The power switch of a toy truck lies inside its case; a child's finger has to reach it through the top wall. Heights are in mm from the outside of that wall.
- Wall 2 thick, with a slot 7 long and 4.4 wide.
- Switch lever: 2 along the slot and 1.5 across, its tip at +0.25. It slides 2 in all, centred on the slot.
- The switch's body ends at −3.75.
- At both ends of travel the slot must stay covered, against crumbs.
- The piece is pushed on to the lever by hand before the case is closed, and must not come out through the slot.
- Indoor use; 30,000 a year.

A knob alone would leave the slot open, so the cap has a flange under the wall. It is 11.4 × 7.4. With the knob 1 mm off centre it still laps the slot's end by about 1.2, and it laps the sides by 1.5. It is also too large to come out.

The flange is 1.2 thick and runs 0.2 below the wall, with 0.35 left over the switch's body. The knob, 4.4 × 4, stands 1.8 above the case and has 0.3 to spare at each end of its travel.

Inside is a pocket, 0.04 smaller than the lever each way, so the cap presses on and stays. A chamfer round its mouth guides the lever in. The pocket also cores the knob, which leaves walls of 1.2 to 1.3 all over, so the ABS won't sink. It parts at the flange, and the core forms the pocket.

CAD program (CadQuery, mm):

```python
"""Switch cap. Its flange lies inside the case, with its top on z = 0, 2.2 below the outside of the wall, and laps the slot by 1.2 or more all round; the knob points to +z."""

import cadquery as cq

LEAD_IN = 0.3
DRAFT = 1
CASE_WALL = 2
LEVER_X = 2
LEVER_Y = 1.5
CAP_L = 4.4
CAP_W = 4
CAP_FLANGE_L = 11.4
CAP_FLANGE_W = 7.4
CAP_FLANGE_T = 1.2

flange = cq.Workplane("XY").rect(CAP_FLANGE_L, CAP_FLANGE_W).extrude(-CAP_FLANGE_T)
knob = cq.Workplane("XY").rect(CAP_L, CAP_W).extrude(CASE_WALL + 2, taper=DRAFT)
pocket = (
    cq.Workplane("XY", origin=(0, 0, CASE_WALL + 0.7))
    .rect(LEVER_X - 0.04, LEVER_Y - 0.04)
    .extrude(-(CASE_WALL + 2))
)
# lead-in
lead_in = (
    cq.Workplane("XY", origin=(0, 0, -CAP_FLANGE_T))
    .rect(LEVER_X + 2 * LEAD_IN, LEVER_Y + 2 * LEAD_IN)
    .extrude(2 * LEAD_IN, taper=45)
)

result = flange.union(knob).cut(pocket).cut(lead_in)
```
